- Back plate of a small motor driver: carries the circuit board, holds the cover and takes the transistors' heat to a vehicle's chassis.
- Datum: middle of the lower edge, on the mounting face; x across, y up, z forward.
- Chassis: two M3 screws at (−26.9, 5) and (27.5, 67.5). Alternatively the driver stands on its left edge, held by one M3 screw from outside at y 6, z 14.
- Board: back at z 5, 1.6 mm thick, six M2.5 x 6 screws at (−25, 19.5), (25.5, 11), (0, 67.5), (25.5, 28), (−25.5, 50.5), (6.6, 49.5).
- Transistors: behind them a soft pad, 25 x 16 x 2 mm, centred at (−9.5, 52), to be squeezed to 1.6 mm.
- Cover: 65 x 73 mm, 1.5 mm walls, with side windows 8 x 2.4 mm from z 2.3, at y 25.5 and 57 (left), 22 and 52 (right). Its rim stands on the plate; only a skirt on each side reaches back to the mounting face, at y 16 to 67 (left) and 16 to 57 (right). It leaves two corners free for the chassis screws and the ear: left of x −24 below y 13, and right of x 22.5 above y 61. Its top side is open for two connectors, 24 mm wide at x −16 and 13 mm wide at x 11. It should close without tools.
- A plug is pushed in hard at y 8.5.
- Current 5 A, peaks of 10 A; no fan.
- 6,000 a year.

Without a fan, the heat has to leave through this plate, so it is metal. With its posts, barbs and ear, it would be slow to mill; A380 from a die brings all of them at once, and only the holes are drilled and tapped.

The plate is 2.5 mm thick. Six posts rise to 5 mm for the board, each tapped right through. Under the transistors a land rises to 3.4 mm, which leaves exactly the 1.6 mm for the squeezed pad. Two of the screws stand at the pad's ends and keep the board from bowing away from it.

A low bar near the bottom edge backs the board where the plug is pushed in. Two more at the top close the cover's openings behind the connectors.

Four barbs, two on each side, snap into the cover's windows. They are sloped toward the front, so the cover rides over them. An ear on the left edge, 2.6 mm thick at its foot and 2.1 mm at the screw, carries the M3 thread for mounting on edge.

CAD program (FreeCAD, mm):

```python
"""Driver base."""

import math

import FreeCAD as App
import Part
from FreeCAD import Vector

BOARD_T = 1.6
DRIVER_W = 65
DRIVER_H = 73
SHELL = 1.5
BASE_T, BOARD_Z = 2.5, 5
EAR_T, EAR_H, EAR_D, EAR_HOLE_AT, EAR_TAP, FIX_HOLE = 2.6, 11.5, 18.5, (6, 14), 3, 3.5
FIX_HOLES = [(-26.9, 5), (27.5, 67.5)]  # for M3 pan screws
SKIRTS = {-1: (15, 68), 1: (15, 58)}  # by side: from, to
BARBS = [(-1, 25.5), (-1, 57), (1, 22), (1, 52)]
BARB_W = 7.6
BARB_H = 2
BARB_OUT = 0.8
PAD_SCREWS = [(-25.5, 50.5), (6.6, 49.5)]  # one at each end of the thermal pad
BOARD_SCREWS = [(-25, 19.5), (25.5, 11), (0, 67.5), (25.5, 28), *PAD_SCREWS]
REST_Y = 2.7
REST_SIZE = (24, 1.8)
PAD_AT = (-9.5, 52)
PAD_SIZE = (25, 16)
PAD_GAP = 1.6
POWER_X = -16
POWER_W = 24
SENSOR_X = 11
SENSOR_W = 13


def rectangle(x, y, wide, high, z, radius=0):
    """A rectangle's wire centred on x, y; the radius rounds its corners."""
    signs = [(1, 1), (-1, 1), (-1, -1), (1, -1)]
    centres = [Vector(x + i * (wide / 2 - radius), y + j * (high / 2 - radius), z) for i, j in signs]
    if not radius:
        return Part.makePolygon(centres + centres[:1])
    edges = []
    arcs = [Part.makeCircle(radius, c, Vector(0, 0, 1), 90 * n, 90 * n + 90) for n, c in enumerate(centres)]
    for arc, following in zip(arcs, arcs[1:] + arcs[:1]):
        edges += [arc, Part.makeLine(arc.Vertexes[-1].Point, following.Vertexes[0].Point)]
    return Part.Wire(edges)


def drafted(x, y, wide, high, amount, angle, radius=0):
    """A block on the base, narrowing on its way up by the draft angle."""
    inset = amount * math.tan(math.radians(angle))
    bottom = rectangle(x, y, wide, high, BASE_T, radius)
    top = rectangle(x, y, wide - 2 * inset, high - 2 * inset, BASE_T + amount, radius and radius - inset)
    return Part.makeLoft([bottom, top], True, True)


BOARD_TOP = BOARD_Z + BOARD_T
SKIRT_IN = DRIVER_W / 2 - SHELL
HEADERS = [(POWER_X, POWER_W), (SENSOR_X, SENSOR_W)]


def driver_base_casting():
    half, edge = DRIVER_W / 2, SKIRT_IN - 0.2
    up = Vector(0, 0, BASE_T)
    plate = Part.Face(rectangle(0, DRIVER_H / 2, DRIVER_W, DRIVER_H, 0, 1)).extrude(up)
    for side, (low, high) in SKIRTS.items():
        notch = rectangle(side * half, (low + high) / 2, 2 * (half - edge), high - low, 0, 0.5)
        plate = plate.cut(Part.Face(notch).extrude(up))

    # under the MOSFETs
    parts = [drafted(*PAD_AT, PAD_SIZE[0] + 4, PAD_SIZE[1] + 1, BOARD_Z - PAD_GAP - BASE_T, 8, 2)]

    rise = BOARD_Z - BASE_T
    for x, y in BOARD_SCREWS:
        parts.append(Part.makeCone(2.9, 2.9 - rise * math.tan(math.radians(5)), rise, Vector(x, y, BASE_T)))
    # backs the board's edge when the signal plug is pushed in
    parts.append(drafted(0, REST_Y, *REST_SIZE, rise, 5))

    for x, wide in HEADERS:  # close the cover's slots behind the headers
        parts.append(drafted(x, DRIVER_H - 1, wide, 1.8, BOARD_TOP - BASE_T - 0.2, 4))

    for side, y in BARBS:
        barb = [(edge - 2, BASE_T), (edge + BARB_OUT, BASE_T), (edge + BARB_OUT, BASE_T + 0.6), (edge - 0.1, BASE_T + BARB_H), (edge - 1.8, BASE_T + BARB_H)]
        points = [Vector(side * x, y - BARB_W / 2, z) for x, z in barb]
        parts.append(Part.Face(Part.makePolygon(points + points[:1])).extrude(Vector(0, BARB_W, 0)))

    # ear for mounting on edge
    ear = drafted(-half + EAR_T / 2, 1 + (EAR_H - 1) / 2, EAR_T, EAR_H - 1, EAR_D - BASE_T, 1.2)
    ends = [e for e in ear.Edges if e.BoundBox.ZMin > EAR_D - 0.01 and e.BoundBox.YLength < 0.01]
    parts.append(ear.makeFillet(2.5, ends))

    return plate.multiFuse(parts).removeSplitter()


holes = [Part.makeCylinder(FIX_HOLE / 2, BASE_T, Vector(x, y, 0)) for x, y in FIX_HOLES]
holes += [Part.makeCylinder(2.5 / 2, BOARD_Z, Vector(x, y, 0)) for x, y in BOARD_SCREWS]
# M3, for a screw from outside
holes.append(Part.makeCylinder(EAR_TAP / 2, EAR_T, Vector(-DRIVER_W / 2, *EAR_HOLE_AT), Vector(1, 0, 0)))

result = driver_base_casting().cut(holes)
Part.show(result)
```
